An indoor robot's battery slides in from the rear and plugs itself in at the front. This part holds it, its plug and four pieces of switchgear. Datum: x from the middle plane, y aft of the drive axle, z from the floor, in mm.

- Pack: 170 × 210 × 86, edges rounded to radius 3, 5.8 kg; front at y −15, underside at z 93. Jolts reach 3 g.
- Plug: body 60 × 16 at z 120, floating 1 each way; M3 screws at x ±40.
- Support below: a steel bridge, top at z 90, y 100 to 176.
- Lid above: underside at z 180, M4 screws at x ±99, y 52 and 170.
- Rear panel: inner face at y 201, M4 screws at x ±100, z 112; its battery door's at z 131.
- Switchgear on both outer sides at y 84 and 116, M4 screws at z 111 and 157.
- Towers stand beyond x ±98, up to y 36, and up to y 59 below z 175; a nut on each reaches in to x ±91 at y 50, z 166.
- 1,000 a year.

The pack needs a slide with a stop at one end and threads on five faces. One 3 mm S235 sheet, laser-cut, bent, tapped and powder coated, gives all of them.

The channel is 171 mm wide inside, so the pack has 0.5 mm each side. The 3 mm floor lies on the bridge and brings the pack to z 93. The front wall is only 110 mm wide and joins the floor alone, so it folds up clear of the sides. Its 62 × 18 mm window lets the plug float.

The sides turn outward at the top into flanges that meet the lid. These start at y 42, behind the towers' full-height part, and pass over the rest. If they carried the pack alone at 3 g, each would take 85 N at 12 mm: about 5 MPa over its 147 mm length.

At the rear, two tabs turn outward to the panel and take both its screws and the door's. An M4 thread has four turns in 3 mm.

The model, in build123d:

```python
"""Battery box. A channel that lies on the rear bridge and hangs from the lid. Its front wall holds the plug, its sides the switchgear, and two tabs the rear panel and the door."""

import math
from build123d import *

SIDES = (-1, 1)
UP, DOWN, FORE, AFT = (0, 0, 1), (0, 0, -1), (0, -1, 0), (0, 1, 0)
CASTER_H = 85
TOWER_H = 138
PLATE_Z = 30
PLATE_T = 12
PLATE_REAR = 201
PLATE_TOP = PLATE_Z + PLATE_T
BRIDGE_T = 5
BRIDGE_TOP = CASTER_H + BRIDGE_T
TOWER_TOP = PLATE_TOP + TOWER_H
BATTERY_W = 170
BATTERY_L = 210
BATTERY_FRONT = -15
PLUG_Z = 120
PLUG_W = 60
PLUG_L = 16
PLUG_FLOAT = 1
PLUG_HOLES = [(a * 40, 0) for a in SIDES]
CRADLE_T, CRADLE_PLAY, CRADLE_WALL, CRADLE_WALL_TOP, CRADLE_FLANGE_X, CRADLE_FLANGE_Y, CRADLE_TAB_X, CRADLE_TAB_ZS = 3, 0.5, 110, 140, 107, 42, 109, (104, 140)
CRADLE_HOLES = [(a * 99, y) for a in SIDES for y in (52, 170)]
BATTERY_REAR = BATTERY_FRONT + BATTERY_L
CRADLE_X = BATTERY_W / 2 + CRADLE_PLAY + CRADLE_T
GEAR_AT, GEAR_Z, GEAR_PITCH = {"main fuse": (-1, 84), "contactor": (-1, 116), "charge fuse": (1, 84), "diode": (1, 116)}, 134, 46  # side and y on the box's walls
PANEL_TAB_HOLES = [(a * 100, 112) for a in SIDES]
BATTERY_DOOR_HOLES = [(a * 100, 131) for a in SIDES]


def sin(a): return math.sin(math.radians(a))


def tan(a): return math.tan(math.radians(a))


def outline(*corners):
    """A face through corners (x, y) or (x, y, radius)."""
    if sum(a[0] * b[1] - a[1] * b[0] for a, b in zip(corners, corners[1:] + corners[:1])) < 0:
        corners = corners[::-1]
    spots, turns, edges = [Vector(*c[:2]) for c in corners], [], []
    for k, (c, p) in enumerate(zip(corners, spots)):
        a, b = (spots[k - 1] - p).normalized(), (spots[(k + 1) % len(spots)] - p).normalized()
        r, half = c[2] if len(c) > 2 else 0, a.get_angle(b) / 2
        turns.append([p + a * (r / tan(half)), p + (a + b).normalized() * (r / sin(half) - r), p + b * (r / tan(half))] if r else [p])
    for turn, after in zip(turns, turns[1:] + turns[:1]):
        if len(turn) > 1:
            edges.append(Edge.make_three_point_arc(*turn))
        if (turn[-1] - after[0]).length > 1e-6:
            edges.append(Edge.make_line(turn[-1], after[0]))
    return Face(Wire(edges))


def panel(x0, x1, y0, y1, r=0):
    return outline((x0, y0, r), (x1, y0, r), (x1, y1, r), (x0, y1, r))


def pad(w, h, r=0, at=(0, 0)):
    return panel(at[0] - w / 2, at[0] + w / 2, at[1] - h / 2, at[1] + h / 2, r)


def folded(line, t, r):
    """The section of sheet t thick along a middle line, bent to the inside radius r."""
    spots, sides = [Vector(*p) for p in line], ([], [])
    ways = [(b - a).normalized() for a, b in zip(spots, spots[1:])]
    for p, a, b in zip(spots, ways[:1] + ways, ways + ways[-1:]):
        turn, out = a.cross(b).Z, Vector(-a.Y - b.Y, a.X + b.X) / (1 + a.dot(b))
        for side, s in zip(sides, SIDES):
            q = p + out * (s * t / 2)
            side.append((q.X, q.Y, 0 if abs(turn) < 1e-9 else r if turn * s > 0 else r + t))
    return outline(*sides[0], *reversed(sides[1]))


def level(z): return Plane.XY.offset(z)


def across(y): return Plane.XZ.offset(-y)  # x and z, looking from the front


def along(x): return Plane.YZ.offset(x)  # y and z


def cone(at, way, d0, d1, length):
    plane = Plane(at, z_dir=way)
    return Solid.make_cylinder(d0 / 2, length, plane) if d0 == d1 else Solid.make_cone(d0 / 2, d1 / 2, length, plane)


def moved(spots, x, y):
    return [(p[0] + x, p[1] + y) for p in spots]


def at_z(spots, z, shift=(0, 0)):
    return [(x + shift[0], y + shift[1], z) for x, y in spots]


def drill(spots, way, d, depth, sink=0):
    """Holes that run along way from spots; sink is the diameter of a 90 degree countersink."""
    back = Vector(way) * -0.01
    add([cone(Vector(p) + back, way, d, d, depth + 0.02) for p in spots], mode=Mode.SUBTRACT)
    if sink:
        add([cone(Vector(p) + back, way, sink + 0.02, 1, (sink - 0.98) / 2) for p in spots], mode=Mode.SUBTRACT)


GEAR = {kind: Plane((s * CRADLE_X, y, GEAR_Z), UP, (s, 0, 0)) for kind, (s, y) in GEAR_AT.items()}
GEAR_HOLES = [(b * GEAR_PITCH / 2, 0) for b in SIDES]


def on_face(spots, y, z=0):
    return [(x, y, h - z) for x, h in spots]


t, x, z = CRADLE_T, CRADLE_X - CRADLE_T / 2, BRIDGE_TOP + CRADLE_T / 2
front, knee, top = BATTERY_FRONT - CRADLE_PLAY - t / 2, BATTERY_FRONT - CRADLE_PLAY + t, TOWER_TOP - 2 * t
with BuildPart() as box:
    extrude(across(knee) * folded([(-x, top), (-x, z), (x, z), (x, top)], t, t), BATTERY_REAR - knee, dir=AFT)
    extrude(along(0) * folded([(knee + 1, z), (front, z), (front, CRADLE_WALL_TOP)], t, t), CRADLE_WALL / 2, both=True)
    for s in SIDES:
        flange = folded([(s * x, top - 1), (s * x, TOWER_TOP - t / 2), (s * CRADLE_FLANGE_X, TOWER_TOP - t / 2)], t, t)
        extrude(across(CRADLE_FLANGE_Y) * flange, BATTERY_REAR - CRADLE_FLANGE_Y - 2 * t, dir=AFT)
        tab = folded([(s * x, BATTERY_REAR - 1), (s * x, PLATE_REAR - t / 2), (s * CRADLE_TAB_X, PLATE_REAR - t / 2)], t, t)
        extrude(level(CRADLE_TAB_ZS[0]) * tab, CRADLE_TAB_ZS[1] - CRADLE_TAB_ZS[0], dir=UP)
    extrude(across(front) * pad(PLUG_W + 2 * PLUG_FLOAT, PLUG_L + 2 * PLUG_FLOAT, 3, (0, PLUG_Z)), t, both=True, mode=Mode.SUBTRACT)
    drill(on_face(moved(PLUG_HOLES, 0, PLUG_Z), front - t / 2), AFT, 3, t)
    drill(at_z(CRADLE_HOLES, TOWER_TOP), DOWN, 4, t)
    drill(on_face(PANEL_TAB_HOLES + BATTERY_DOOR_HOLES, PLATE_REAR), FORE, 4, t)
    for seat in GEAR.values():
        drill([seat.from_local_coords(p) for p in GEAR_HOLES], -seat.z_dir, 4, t)

result = box.part
```
